The motor of a hollow-shaft robot joint drives three planets through this gear, with up to 1.55 N m and 3,800 rpm, in grease. A 20 mm tube passes through its middle at another speed and must not touch it. Taking the front face of the steel rotor hub as zero, the hub offers a 22.3 mm bore, 5.5 deep. The planet wheels, 24 teeth of module 0.5 with a shift of 0.2, run from 0.25 to 4.25 in front, on an 18 mm radius. The carrier's roof, with a 23.6 mm hole, starts at 4.8. The ratio needs 48 teeth here, and the yearly need is 1,000.

With 48 teeth of module 0.5 the pitch diameter is 24 mm, so the gear has to be a thin ring round the tube. The bore of 20.4 mm clears the tube by 0.2 mm all round and leaves 1.08 mm under the tooth roots.

The load is small: 1.55 / (3 x 0.012) = 43 N at each mesh. But every tooth meets three planets per turn relative to the carrier, so wear decides. The gear is turned and hobbed from 16MnCr5 and carburised.

The teeth are 4.4 mm wide, cover the wheels at both ends and stop 0.4 mm short of the roof. A shift of -0.2 matches the wheels' +0.2 and keeps the centre distance.

A spigot, 4.8 mm long and 22.34 across, presses into the hub with 0.04 mm of interference. It is smaller than the tooth roots, so the hob runs out over it. It is ground after hardening, and a groove at the shoulder lets the wheel finish.

CAD program (build123d, mm):

```python
"""Sun gear. Heights (_Z) count from the actuator's rear face, toward the front; the rotor hub's front face is at GEAR_Z, 23.8."""

from collections import namedtuple
from math import acos, cos, degrees, dist, pi, radians, sin, tan
from build123d import *

BODY_R = 28.5
FACE_Z = 47
PRESS = 0.02  # interference between ground seats, on the shaft's radius
RELIEF_W, RELIEF_DEPTH = 0.8, 0.15  # for the grinding wheel, at a shoulder
Gear = namedtuple("Gear", "teeth module shift addendum")
SUN_G = Gear(48, 0.5, -0.2, 0.8)
PRESSURE_ANGLE, BACKLASH, DEDENDUM = 20, 0.02, 1.25
GEAR_Z = 23.8
SUN_TOP_Z, SUN_SPIGOT_R, SUN_SPIGOT_Z, SUN_BORE_R = 28.2, 11.15, 19, 10.2


def polar(r, angle):
    return r * cos(radians(angle)), r * sin(radians(angle))


def chamfered(profile):
    points = []
    for before, corner, after in zip(profile[-1:] + profile[:-1], profile, profile[1:] + profile[:1]):
        if len(corner) == 2:
            points.append(corner)
            continue
        for other in (before, after):
            share = corner[2] / dist(corner[:2], other[:2])
            points.append(tuple(c + (o - c) * share for c, o in zip(corner[:2], other)))
    return points


def section(profile):
    with BuildSketch(Plane.XZ, mode=Mode.PRIVATE) as sketch:
        Polygon(*chamfered(profile)[::-1], align=None)
    return sketch.sketch


def pitch_r(gear):
    return gear.module * gear.teeth / 2


def tip_r(gear):
    return pitch_r(gear) + gear.addendum * gear.module


def root_r(gear):
    return pitch_r(gear) + gear.module * (DEDENDUM if gear.addendum < 0 else gear.shift - DEDENDUM)


def tooth_corners(gear, radii=None, play=0):
    """Each tooth (a ring's: each gap), wider by play, as root, middle and tip of its two involute flanks; the first stands on +X."""
    pitch, inward = pitch_r(gear), gear.addendum < 0
    base = pitch * cos(radians(PRESSURE_ANGLE))
    involute = lambda r: tan(acos(base / r)) - acos(base / r)
    width = gear.module * (pi / 2 + 2 * gear.shift * tan(radians(PRESSURE_ANGLE))) + (BACKLASH if inward else -BACKLASH) + play
    half = lambda r: degrees(width / 2 / pitch + involute(pitch) - involute(max(r, base)))
    radii = radii or ((tip_r(gear) - 0.05, pitch, root_r(gear)) if inward else (root_r(gear), pitch, tip_r(gear) + 0.05))
    return [[polar(r, k * 360 / gear.teeth + way * half(r)) for way in (-1, 1) for r in radii[::-way]] for k in range(gear.teeth)]


def toothed(gear, radii=None, play=0):
    corners = tooth_corners(gear, radii, play)
    with BuildSketch(mode=Mode.PRIVATE) as sketch:
        edges = []
        for tooth, following in zip(corners, corners[1:] + corners[:1]):
            edges += [Edge.make_three_point_arc(*tooth[:3]), Edge.make_line(*tooth[2:4]), Edge.make_three_point_arc(*tooth[3:]), Edge.make_line(tooth[5], following[0])]
        add(Face(Wire(edges)))
    return sketch.sketch


def relief(r, shoulder):
    return [(r - RELIEF_DEPTH, shoulder), (r - RELIEF_DEPTH, shoulder - RELIEF_W), (r, shoulder - RELIEF_W)]


SUN = [(tip_r(SUN_G), SUN_TOP_Z, 0.3), (tip_r(SUN_G), GEAR_Z), *relief(SUN_SPIGOT_R + PRESS, GEAR_Z), (SUN_SPIGOT_R + PRESS, SUN_SPIGOT_Z, 0.3), (SUN_BORE_R, SUN_SPIGOT_Z, 0.1), (SUN_BORE_R, SUN_TOP_Z, 0.3)]
profile = SUN
teeth = toothed(SUN_G)

with BuildPart(mode=Mode.PRIVATE) as part:
    revolve(section(profile), Axis.Z)
    with BuildSketch():
        Circle(BODY_R)
        add(teeth, mode=Mode.SUBTRACT)
    extrude(amount=FACE_Z, mode=Mode.SUBTRACT)

result = part.part
```
